Left forearm of a running robot: it links the elbow motor to a rubber fist. Datum: elbow axis; x forward, y outward, z up, mm.

- Elbow drive: output face at y 25, facing outward. It has a 16 pilot recess, a 3 dowel and six M3 threads on a 12.5 radius.
- The upper arm ends in a round cup, 71 in diameter, from y -31 to 24. The forearm swings round it from -72 to 150°.
- Fist: a ball centred at x 272, z -15, with its flat back at x 246. It has a 19.5 bore, 17 deep, and is held by one M4 screw from the front.
- Loads: 18 N m peak at the elbow, and 1 kg at the fist.
- Outdoors, with knocks in a fall. Low mass, and a smooth, arm-like look.
- 100 a year.

A curved, hollow, one-sided shell at 100 a year suits printing in PA12 powder: no mould, and the nylon takes knocks.

The motor is reached only from outside the cup, so the arm hangs on a single cheek, 8 mm thick. A 15.7 mm spigot centres it in the recess. The screw heads sink 3 mm into the cheek, with 5 mm of nylon under them. At 18 N m each of the six screws takes 18 / (6 × 0.0125) = 240 N sideways.

The shell is cut back to 73 mm diameter, 1 mm clear of the cup. Its walls are about 3.5 mm. On the outer side they thicken to about 7 mm near the elbow, because the cheek brings the load in there. The last 50 mm before the fist is solid.

A 20 mm peg, 17 mm long, fills the fist's bore tightly and holds a threaded insert for its screw. A 12 mm hole at the elbow end lets the loose powder out.

CAD program (CadQuery, mm):

```python
"""Left forearm."""

import math
import cadquery as cq

FOREARM_DROP = 15
CLEARANCE = {2: 2.4, 3: 3.4, 4: 4.5, 5: 5.5, 6: 6.6}
COUNTERBORE = {2: 4.4, 3: 6.2, 4: 7.6, 5: 9.2, 6: 11}
INSERT_LENGTH = {3: 6, 4: 8, 6: 10}
SPIGOT = 2.5
DOWEL_ANGLE = 180

# output of the small joint drive
PILOT = 16
BOLT, BOLT_R = 3, 12.5
DOWEL = 3

ELBOW_D = 71
ELBOW_FACE = 25
FOREARM_PLATE = 8
FOREARM = [(8, -22, 31, -34, -4), (40, -29, 31, -41, 2), (80, -28, 29, -41, 8), (130, -25, 25, -39, 9), (190, -23, 23, -38, 8), (246, -21, 21, -36, 6)]
SHELL_WALL = 3.5


def polar(r, angle):
    return r * math.cos(math.radians(angle)), r * math.sin(math.radians(angle))


def side_view(y=0):
    """Workplane with x and z; extrusions from it run toward -Y."""
    return cq.Workplane("XZ", origin=(0, y, 0))


def oval(x, u0, u1, v0, v1, fullness=2.0):
    """A superellipse between these bounds: fullness 2 is an ellipse, 4 nearly square."""
    swell = lambda c: math.copysign(abs(c) ** (2 / fullness), c)
    rim = [polar(1, angle) for angle in range(190, 550, 20)]
    points = [((u0 + u1 + (u1 - u0) * swell(c)) / 2, (v0 + v1 + (v1 - v0) * swell(s)) / 2) for c, s in rim]
    return cq.Workplane("YZ", origin=(x, 0, 0)).spline(points, periodic=True, makeWire=True).val()


def loft(sections):
    return cq.Workplane(obj=cq.Solid.makeLoft(sections))


WRIST = (FOREARM[-1][0], 0, -FOREARM_DROP)
WRIST_PEG = (20, 17)
ARM_GRIP = 5


def left_forearm():
    wall, play, counterbore = SHELL_WALL, 0.3, 5
    fullness = lambda k: 3.6 - 0.32 * k

    arm = loft([oval(x, *bounds, fullness(k)) for k, (x, *bounds) in enumerate(FOREARM)])

    cheek = (
        side_view(ELBOW_FACE)
        .polyline([polar(ELBOW_D / 2, -88), (84, -32), (84, -6), polar(ELBOW_D / 2, 62)])
        .close()
        .extrude(-FOREARM_PLATE)
        .edges("|Y and >X")
        .fillet(12)
        .union(side_view(ELBOW_FACE).circle(ELBOW_D / 2).extrude(-FOREARM_PLATE))
        .faces(">Y")
        .edges()
        .chamfer(2)
    )
    arm = arm.union(cheek)

    arm = arm.cut(
        loft([
            oval(x + 6, y0 + wall, y1 - 2 * wall + k, z0 + wall, z1 - wall, fullness(k + 1))
            for k, (x, y0, y1, z0, z1) in enumerate(FOREARM[1:-1])
        ])
    )
    arm = arm.cut(side_view(ELBOW_FACE).circle(ELBOW_D / 2 + 1).extrude(70))
    arm = arm.cut(side_view(ELBOW_FACE).rect(56, 120).extrude(70))
    arm = arm.cut(cq.Workplane("YZ", origin=(20, 0, -FOREARM_DROP - 4)).circle(6).extrude(35))  # lets the powder out

    # wrist peg and its insert hole
    peg_d, peg_length = WRIST_PEG
    wrist = cq.Workplane("YZ", origin=WRIST)
    arm = arm.union(wrist.circle(peg_d / 2).extrude(peg_length))
    arm = arm.cut(wrist.workplane(offset=peg_length).circle((4 + 1) / 2).extrude(-(INSERT_LENGTH[4] + 2)))

    # spigot, dowel hole and bolt circle by which the arm sits on the output of the drive
    arm = arm.union(side_view(ELBOW_FACE).circle((PILOT - play) / 2).extrude(SPIGOT))
    arm = arm.cut(
        side_view(ELBOW_FACE)
        .pushPoints([polar(BOLT_R, DOWEL_ANGLE)])
        .circle((DOWEL + play) / 2)
        .extrude(-(DOWEL + 0.5))
    )
    arm = arm.cut(
        side_view(ELBOW_FACE).polarArray(BOLT_R, 30, 360, 6).circle(CLEARANCE[BOLT] / 2).extrude(-ARM_GRIP)
    )
    arm = arm.cut(
        side_view(ELBOW_FACE + ARM_GRIP)
        .polarArray(BOLT_R, 30, 360, 6)
        .circle(COUNTERBORE[BOLT] / 2)
        .extrude(-counterbore)
    )
    return arm


result = left_forearm()
```
